- Handlebar of an upright exercise bike, with several places to hold. 20,000 a year.
- Datum: middle of the bar, where a clamp grips a knurled sleeve 52 mm long, with a 25.6 mm bore, welded on.
- A 6 mm pin crosses bar and sleeve and limits the swing.
- On each side a pulse sensor, 204 mm long, sits on a straight stretch. Two screws go through the bar, 70 mm either side of the sensor's middle.
- Sensor wires run inside and come out through the sleeve, between the clamp's plates.
- Foam grips with a 24.6 mm bore are pushed on, above and below the sensors.
- The bar must pass outside a display 176 mm wide at every angle.
- Each hand pulls with up to 250 N. Sweat.

One tube, bent four times, gives a cross grip, two sloping stretches for the sensors and two upright ends. It is S235, 25.4 x 2 mm, so the sleeve slides on and the foam grips tightly. The sleeve must go on while at least one end of the tube is still straight: 52 mm long and with 0.2 mm of play, it can't pass a bend.

All bends have a 65 mm radius, about 2.5 diameters, which a mandrel bender makes without creasing and with one set of tools. Between bends 209 mm stays straight, just enough for a sensor. The ends stand 124 mm from the middle, so even with grips they clear the display by 17 mm.

A hand pulling at an upper end, 427 mm from the clamped axis, makes up to 107 N m, or 134 MPa in bending.

Three 6 mm holes let the wires in and out. The pin's hole and the sensors' 3.4 mm screw holes go through both walls. All are drilled in a jig after the sleeve is welded on, so that they line up with it. Powder coat keeps sweat off.

CAD program (CadQuery, mm):

```python
"""Handlebar."""

from math import tan
import cadquery as cq

BAR_D = 25.4
BAR_WALL = 2
BAR_BEND = 65
BAR_CORNERS = [(0, 243, 0), (-250, 153, 188), (-256, 124, 342)]
SENSOR_SCREW = 70
BAR_SLEEVE = (25.6, 30, 52)
STOP_ANGLE = 204
STOP_PIN = (6, 32, 18.5)
LEAD_Y = 11
STOP = cq.Plane.XY().rotated((0, 90 - STOP_ANGLE, 0))
BAR_PATH = [cq.Vector(x, -y, z) for x, y, z in BAR_CORNERS[::-1]] + [cq.Vector(*p) for p in BAR_CORNERS]


def bend_lead(a, b, c):
    """How far before the corner b the handlebar's bend begins."""
    return BAR_BEND * tan((b - a).getAngle(c - b) / 2)


def sensor_place(side):
    a, b, c, d = BAR_PATH[2:] if side > 0 else BAR_PATH[3::-1]
    way = (c - b).normalized()
    middle = (b + way * bend_lead(a, b, c) + c - way * bend_lead(b, c, d)) / 2
    return cq.Plane(origin=middle, xDir=way, normal=cq.Vector(0, 0, 1) - way * way.z)


SENSORS = [sensor_place(side) for side in (-1, 1)]


def bent_path(points):
    """A wire through the points, with its corners rounded to BAR_BEND."""
    edges = []
    start = points[0]
    for a, b, c in zip(points, points[1:], points[2:]):
        lead = bend_lead(a, b, c)
        before = b - (b - a).normalized() * lead
        after = b + (c - b).normalized() * lead
        edges.append(cq.Edge.makeLine(start, before))
        edges.append(cq.Edge.makeTangentArc(before, b - a, after))
        start = after
    edges.append(cq.Edge.makeLine(start, points[-1]))
    return cq.Wire.assembleEdges(edges)


def drill(place, d, top, depth, points=((0, 0),)):
    """Drills going down from 1 mm above the height top over the place."""
    return (
        cq.Workplane(place)
        .workplane(offset=top + 1)
        .pushPoints(points)
        .circle(d / 2)
        .extrude(-(depth + 1))
    )


body = (
    cq.Workplane(cq.Plane(origin=BAR_PATH[0], normal=BAR_PATH[1] - BAR_PATH[0]))
    .circle(BAR_D / 2)
    .circle(BAR_D / 2 - BAR_WALL)
    .sweep(bent_path(BAR_PATH))
)

# sensor leads and screws
for place in SENSORS:
    body = body.cut(drill(place, 6, BAR_D / 2, 5))
    body = body.cut(drill(place, 3.4, BAR_D / 2, BAR_D + 2, [(-SENSOR_SCREW, 0), (SENSOR_SCREW, 0)]))

# lead and pin at the stop
body = body.cut(drill(STOP, 6, BAR_D / 2, 5, [(0, LEAD_Y)]))
body = body.cut(drill(STOP, STOP_PIN[0], BAR_SLEEVE[1] / 2, BAR_SLEEVE[1] + 3))

result = body
```
